A spraying drone's arm folds for transport. This is the fixed half of the fold, 1,200 a year. Datum: the hinge station on the arm's axis; x outward, z up.

- Stand between two plates 48 mm apart. Each has 4.5 mm screw holes at x = -128 and -82, y = ±10, and 4.1 mm holes for 4 mm dowels at the same x, y = 0.
- Take the arm's tongue, 15.8 mm thick with its washer, and an upright pin at y = 8: 12 mm head, 8 mm body, M6 end, with its shoulder at z = -10.
- The open arm seats at x = 15.9. It folds 110° towards +y and must stop there.
- A locking nut slides over with a 41.9 mm bore. Its M44 x 2 thread engages from x = -30 to -22; behind that its 44.6 mm skirt seals on a 42 x 1.5 O-ring.
- Pass through a 48 mm port in the shell near x = -50.
- Let a 16 x 8.4 mm plug through inside.
- Carry 124 N upwards at x = 482.

Most of the interfaces are round about the arm's axis, so I turn the piece from 6061-T6 bar and then mill fork, flats and holes.

A 36.5 mm bore passes the plug and saves weight. Where the whole load passes, the thinnest ring is the neck through the shell, 40.5 mm outside. At its inner end the moment is 124 N x 560 mm = 69 N·m, giving about 31 MPa.

Two 8 mm flanges, 46 mm apart, take screws and dowels, with only a thin waist between them. The flats fit the 48 mm plate gap.

The fork is 16 mm wide. Its ears are 41.5 mm across, so the nut slides over them, and their ends are the seat for the open arm. On the folding side they are rounded about the pin, and their flank stops the arm at 110°. The upper ear holds the pin's head and the lower ear its shoulder and thread, so the pin is in double shear.

The part in CadQuery (millimetres):

```python
"""Arm root."""

import math
import cadquery as cq

DECK_GAP = 48  # between the centre plates
LEAD_IN = 0.5
PIN_PRESS = 0.02  # holes for dowel pins are reamed this much under size
FOLD = 110
FORK_D = 41.5
FORK_GAP = 16
FORK_ROOT = -22
PIN_OFFSET = 8
EAR_SIDE = math.sqrt(FORK_D ** 2 - FORK_GAP ** 2) / 2 - PIN_OFFSET
SHOULDER = round(EAR_SIDE * math.tan(math.radians(FOLD / 2)), 1)
EAR_HOLE, EAR_HOLE_AT = 12, (2, -8)  # lightening hole
PIN_D = 8
PIN_HEAD_D = 12
PIN_THREAD = 6
PIN_SEAT = -10
LOCK_D = 44
LOCK_FROM = -30
LOCK_RELIEF = 3
SLEEVE_FROM = -38
SLEEVE_SKIRT = 44.6
LAND_D = SLEEVE_SKIRT - 0.2
GROOVE_X = -36.6
GROOVE_W = 2.1
GROOVE_D = 42
ROOT_NECK = 40.5
ROOT_D, ROOT_W, ROOT_WAIST, ROOT_BORE, ROOT_BORE_TO = 56, 42, 39.5, 36.5, -12
ROOT_FLANGES, ROOT_FLANGE_W, ROOT_SCREW_Y = (-128, -82), 8, 10
ROOT_END, ROOT_FACE = ROOT_FLANGES[0] - ROOT_FLANGE_W / 2, ROOT_FLANGES[1] + ROOT_FLANGE_W / 2
ROOT_SCREWS = [(x, y) for x in ROOT_FLANGES for y in (-ROOT_SCREW_Y, ROOT_SCREW_Y)]
DOWEL_D = 4
ROOT_OUTSIDE = [(ROOT_END, ROOT_D - 1), (ROOT_END + LEAD_IN, ROOT_D), (ROOT_FACE - LEAD_IN, ROOT_D), (ROOT_FACE, ROOT_D - 1), (ROOT_FACE, LAND_D), (LOCK_FROM - LOCK_RELIEF - LEAD_IN, LAND_D),
                (LOCK_FROM - LOCK_RELIEF, LOCK_D), (FORK_ROOT - 1.25, LOCK_D), (FORK_ROOT, FORK_D), (SHOULDER - LEAD_IN, FORK_D), (SHOULDER, FORK_D - 1)]
ROOT_INSIDE = [(ROOT_END, ROOT_BORE + 2), (ROOT_END + 1, ROOT_BORE), (ROOT_BORE_TO, ROOT_BORE), (ROOT_BORE_TO, 0), (SHOULDER, 0)]
ROOT_GROOVES = {"waist between the flanges": (ROOT_END + ROOT_FLANGE_W, ROOT_FACE - ROOT_FLANGE_W, ROOT_WAIST), "neck": (ROOT_FACE, SLEEVE_FROM, ROOT_NECK),
                "O-ring groove": (GROOVE_X, GROOVE_X + GROOVE_W, GROOVE_D), "thread relief": (LOCK_FROM - LOCK_RELIEF, LOCK_FROM, LOCK_D - 2.8)}


def recess(start, end, d):
    """A groove in the outside, down to d."""
    return cq.Workplane("YZ", origin=(start, 0, 0)).circle(d / 2 + 20).circle(d / 2).extrude(end - start)


def pin_hole(d, floor):
    """A hole on the hinge's axis, from above."""
    return cq.Workplane("XY", origin=(0, PIN_OFFSET, floor)).circle(d / 2).extrude(FORK_D / 2 - floor)


root = (
    cq.Workplane("XY")
    .polyline([(x, d / 2) for x, d in ROOT_OUTSIDE + ROOT_INSIDE[::-1]])
    .close()
    .revolve(360, (0, 0, 0), (1, 0, 0))
)
for groove in ROOT_GROOVES.values():
    root = root.cut(recess(*groove))
root = root.intersect(cq.Workplane("XY").box(-2 * ROOT_END, ROOT_D, DECK_GAP))

sides = (
    cq.Workplane("XY")
    .pushPoints([((ROOT_END + ROOT_FACE) / 2, y) for y in ((ROOT_W + ROOT_D) / 2, -(ROOT_W + ROOT_D) / 2)])
    .box(ROOT_FACE - ROOT_END, ROOT_D, 2 * ROOT_D)
)
fork = cq.Workplane("XY", origin=((FORK_ROOT + SHOULDER) / 2, 0, 0)).box(SHOULDER - FORK_ROOT, 2 * FORK_D, FORK_GAP)
root = root.cut(sides).cut(fork)

# the ears are round about the pin on the side that the arm folds to
ear_round = (
    cq.Workplane("XY", origin=(0, PIN_OFFSET, 0))
    .moveTo(0, SHOULDER)
    .threePointArc((SHOULDER * math.sqrt(0.5), SHOULDER * math.sqrt(0.5)), (SHOULDER, 0))
    .lineTo(2 * SHOULDER, 0)
    .lineTo(2 * SHOULDER, SHOULDER)
    .close()
    .extrude(FORK_D / 2, both=True)
)
root = root.cut(ear_round)

for d, floor in ((PIN_HEAD_D, 0), (PIN_D, PIN_SEAT), (PIN_THREAD, -FORK_D / 2)):
    root = root.cut(pin_hole(d, floor))
root = (
    root
    .cut(cq.Workplane("XY").pushPoints([EAR_HOLE_AT]).circle(EAR_HOLE / 2).extrude(FORK_D / 2, both=True))
    .cut(cq.Workplane("XY").pushPoints(ROOT_SCREWS).circle(4 / 2).extrude(DECK_GAP / 2, both=True))
    .cut(
        cq.Workplane("XY")
        .pushPoints([(x, 0) for x in ROOT_FLANGES])
        .circle((DOWEL_D - PIN_PRESS) / 2)
        .extrude(DECK_GAP / 2, both=True)
    )
)

result = root
```
